- On a cart-towing truck, this bar ties the handle's two uprights together and carries the hooks for a drawbar that isn't in use.
- Uprights: steel tubes, 25.4 mm across, 504 mm apart between centres. They carry cables inside, so they must not be drilled here.
- The bar lies level behind the uprights and touches both.
- Two hook clips wrap round the bar, each 55 mm wide, centred 62 mm left and right of the middle. They must not turn or slide.
- Load: a 3 kg drawbar, about 30 N, put on and taken off many times a shift.
- Nothing may reach beyond 305 mm from the truck's middle.
- 300 a year, for use indoors.

With 30 N in the middle of 504 mm, the moment is only 3.8 N m, so strength doesn't set the size. A 25.4 x 2 mm tube of S355 carries it at about 5 MPa and stays stiff when people lean on the handle. Sawing and drilling are all it needs.

The uprights can't be drilled, so M6 U-bolts go round them and through the bar. Their legs stand 31.6 mm apart, which puts 6.6 mm holes at 236.2 and 267.8 mm from the middle on each side.

The bar is 560 mm long. That leaves about 9 mm of metal beyond the outer holes and keeps the ends 25 mm inside the limit.

At 62 mm each side, one 4.1 mm hole in the rear wall takes a blind rivet through the clip. The rivet stops a round clip from turning on a round tube.

The model, in build123d:

```python
"""Crossbar."""

from build123d import *

SIDES = (1, -1)  # left, right
RIVET_HOLE = 4.1
BAR_D = 25.4
BAR_WALL = 2
POST_X = 252
CROSS_L = 560
U_BOLT_R = 15.8
CLIP_X = 62
CLEAR = {3: 3.4, 4: 4.5, 5: 5.5, 6: 6.6, 8: 9, 10: 11}
CUT = Mode.SUBTRACT


def grid(dx, dy, x=0, y=0):
    """The corners of a hole pattern; a pitch of 0 gives one row."""
    return sorted({(x + i * dx / 2, y + j * dy / 2) for i in SIDES for j in SIDES})


def discs(plane, d, points):
    with BuildSketch(plane) as sketch:
        with Locations(*points):
            Circle(d / 2)
    return sketch.sketch


U_BOLT_X = [s * POST_X + k * U_BOLT_R for s in SIDES for k in SIDES]

with BuildPart() as bar:
    with BuildSketch(Plane.YZ):
        Circle(BAR_D / 2)
        Circle(BAR_D / 2 - BAR_WALL, mode=CUT)
    extrude(amount=CROSS_L / 2, both=True)
    extrude(discs(Plane.XZ, CLEAR[6], [(x, 0) for x in U_BOLT_X]), BAR_D, both=True, mode=CUT)
    extrude(discs(Plane.XZ, RIVET_HOLE, grid(2 * CLIP_X, 0)), -BAR_D, mode=CUT)

result = bar.part
```
